A drone's folding arm turns on this pin. There are six arms on each aircraft, so 1,800 pins a year.

Heights are from the fork's mid-plane.
- Upper cheek: 16 to 24 mm, with a reamed 10 mm bore.
- Lower cheek: -24 to -16.2 mm, with a 13 mm bore.
- Between them: the arm's tongue, 29 mm high with a reamed 10 mm bore, and a bronze thrust washer 1.5 mm thick, 10.2 mm in bore, above and below it. The stack fills -16 to 16 mm.
- On the upper cheek: two nested disc springs, 2.3 mm high together as fitted, then a wide washer and an M6 screw, set with thread locker. They must draw the stack together with 3 kN, to give the fold its friction.

In flight the arm's lift, less its own weight, puts up to 160 N m across the joint, tilting the tongue in the fork. The arm folds by 97°, by hand. Nothing may stand out below the fork. Rain, dust and fertiliser reach the joint.

Tilting loads bend the pin between cheeks and tongue; I estimate about 380 MPa, to be tested. That calls for hardened stainless, so it is turned from 420 and then hardened. This stands rain, but chlorides in fertiliser can pit it: the joint must be rinsed with fresh water after spraying. The fitted joint hides the shank, so the pin must be taken out and looked at every season, and replaced if it is pitted.

The shank is 9.96 mm, a running fit in the 10 mm bores. The head is 12.96 mm in diameter and 8 mm high. It sits inside the lower cheek, flush with its underside, and its shoulder presses on the lower thrust washer. The cheek's inner face lies 0.2 mm lower, so the springs' force goes through the washers and tongue, not into the lower cheek.

The shank is 42 mm long and ends at 26 mm, 0.3 mm below the top of the fitted springs. The screw therefore tightens on the springs and never on the pin. An M6 thread 13 mm deep takes it. A small chamfer on the shank's end eases the pin in; the one on the head's underside only breaks the edge.

If the head were a plain disc, nothing would hold the pin while the screw is tightened, or undone against its thread locker. So the head has a 5 mm hexagon socket, 4 mm deep, in its underside. The socket is broached before hardening, in a drilled hole that runs 1 mm deeper, plus the drill's point, to take the chips. It can hold fertiliser, so it must be rinsed with the joint.

The model, in OpenSCAD:

```openscad
// Hinge pivot. z = 0 is the head's shoulder, 16 mm below the fork's mid-plane.
// The head, under it, runs in the lower cheek; a screw and disc springs draw it
// against the tongue's thrust washers and the other cheek.

$fn = 96;
eps = 0.01;

PIVOT_D = 10;
PIVOT_HEAD_D = 13;
PIN_PLAY = 0.04;
FORK_GAP = 32;
FORK_H = 48;
PIVOT_SPRING = [10.2, 20, 2.3];
PIVOT_KEY = [5, 4];  // hexagon socket that holds the pin against its screw: across flats, depth

PIVOT_HEAD_H = (FORK_H - FORK_GAP) / 2;
PIVOT_TAP = 13;
PIVOT_L = FORK_GAP + PIVOT_HEAD_H + PIVOT_SPRING[2] - 0.3;

r = (PIVOT_D - PIN_PLAY) / 2;
head = (PIVOT_HEAD_D - PIN_PLAY) / 2;
high = PIVOT_HEAD_H;
drill = PIVOT_KEY[0] / 2 + 0.05;  // the socket is broached in this hole, which takes the chips
floor = PIVOT_KEY[1] + 1 - high;

module hexagon(across_flats) {
    circle(r = across_flats / 2 / cos(30), $fn = 6);
}

difference() {
    rotate_extrude()
        polygon([
            [0, floor + 1.5],
            [drill, floor],
            [drill, -high],
            [head - 0.5, -high],
            [head, 0.5 - high],
            [head, 0],
            [r, 0],
            [r, PIVOT_L - 0.4],
            [r - 0.4, PIVOT_L],
            [3, PIVOT_L],
            [3, PIVOT_L - PIVOT_TAP],
            [2.5, PIVOT_L - PIVOT_TAP],
            [2.5, PIVOT_L - PIVOT_TAP - 3],
            [0, PIVOT_L - PIVOT_TAP - 4.5]
        ]);

    translate([0, 0, -high - eps])
        linear_extrude(PIVOT_KEY[1] + eps)
            hexagon(PIVOT_KEY[0]);
}
```
